Inside a robot's base, the main cable bundle has to be held beside the motor on its way from the rear connectors to the centre. It doesn't move there, but a fitter may tug it along its length with 10 N.

The support hangs from the underside of the motor's plate. Take the rear one of two M4 threads in that plate as zero; the other is 12 mm further forward. The bundle is 16 mm thick and runs fore and aft. Its centre must be held 80 mm below the plate and 42 mm ahead of zero, with a cable tie. The motor's flat side is 7.5 mm to one side of the screw line, and the base's wall 13.5 mm to the other. The bundle's centre must lie 1.5 mm from that line, toward the wall. Nothing may chafe the wires. It is dry inside. Yearly need: 1,500.

A strip with two opposite right-angle bends gets from the plate down to the bundle and forward to the tie point. It is laser-cut from 1.9 mm mild steel, 12 mm wide, so it passes the motor with 1.5 mm to spare.

The foot takes both screws. A 65 mm straight drop follows, then a 22 mm tongue whose underside lies 72.6 mm below the plate. The bundle hangs under it, with its centre 8 mm lower. Two rounded notches, 7 mm from the tip, keep the tie from sliding and leave a 6 mm neck.

The notch on the motor's side is 3 mm deeper than the other. Equal notches would centre the neck on the screw line, 1.5 mm too near the motor: the tie would draw the bundle there, and its 8 mm radius would press 0.5 mm into the motor's side. The deeper notch centres the neck 1.5 mm toward the wall, which leaves 1 mm between bundle and motor, and the tug bends it with only 25 MPa.

The 10 N tug acts 80 mm below the foot, which gives 0.8 N m. The weakest place is beside the second screw hole, where 7.5 mm of width is left: 800 / (7.5 x 1.9² / 6) = 177 MPa, under the yield of 235. The stay is tumbled before zinc plating so that its edges don't cut the wires.

The model, in FreeCAD:

```python
"""Base cable stay, drawn upside down: from the rear screw, x runs forward, y toward the wall and z down from the plate's underside."""

import math
import FreeCAD as App
import Part
from FreeCAD import Vector

CLEAR = {4: 4.5}
STAY = 1.9
STAY_WIDTH = 12
BASE_STAY_SCREWS = ((-99, -47.5), (-87, -47.5))

pitch = math.dist(*BASE_STAY_SCREWS)
legs = (21, 65, 22)
deeper = 3  # keeps the bundle off the motor

# Bends are one thickness in radius
radius = STAY
outer = radius + STAY
start = -5.5
x1 = legs[0]
z1 = outer
x2 = x1 + outer + radius
z2 = z1 + legs[1]
end = x2 + legs[2]
top = z2 + outer


def point(x, z):
    return Vector(x, -STAY_WIDTH / 2, z)


def line(a, b):
    return Part.makeLine(point(*a), point(*b))


def bend(x, z, r, a0, a1):
    """A quarter arc about (x, z), between two angles in the side view."""
    angles = [math.radians(a) for a in (a0, (a0 + a1) / 2, a1)]
    return Part.Arc(*[point(x + r * math.cos(a), z + r * math.sin(a)) for a in angles]).toShape()


# The bent strip, seen from the side
profile = Part.Wire([
    line((start, 0), (x1, 0)),
    bend(x1, z1, outer, -90, 0),
    line((x1 + outer, z1), (x1 + outer, z2)),
    bend(x2, z2, radius, 180, 90),
    line((x2, z2 + radius), (end, z2 + radius)),
    line((end, z2 + radius), (end, top)),
    line((end, top), (x2, top)),
    bend(x2, z2, outer, 90, 180),
    line((x2 - outer, z2), (x2 - outer, z1)),
    bend(x1, z1, radius, 0, -90),
    line((x1, STAY), (start, STAY)),
    line((start, STAY), (start, 0)),
])
stay = Part.Face(profile).extrude(Vector(0, STAY_WIDTH, 0))

# Round the corners at both ends
corners = [
    e for e in stay.Edges
    if e.BoundBox.ZLength > STAY / 2
    and e.BoundBox.XLength < 0.01
    and min(abs(e.CenterOfMass.x - start), abs(e.CenterOfMass.x - end)) < 0.01
]
stay = stay.makeFillet(2, corners)

# Screw holes
cuts = [Part.makeCylinder(CLEAR[4] / 2, STAY + 2, Vector(x, 0, -1)) for x in (0, pitch)]

# A strip that the harness is tied to, notched for each tie.
# The notches on the -y side can be cut deeper, which moves the ties toward +y by half as much.
tie = end - 7
side = STAY_WIDTH / 2 + 1.5
low = z2 + radius - 1
cuts += [
    Part.makeCylinder(3, STAY + 2, Vector(tie, side, low)),
    Part.makeCylinder(3, STAY + 2, Vector(tie, deeper - side, low)),
    Part.makeBox(6, deeper, STAY + 2, Vector(tie - 3, -side, low)),
]

result = stay.cut(cuts).removeSplitter()
Part.show(result)
```
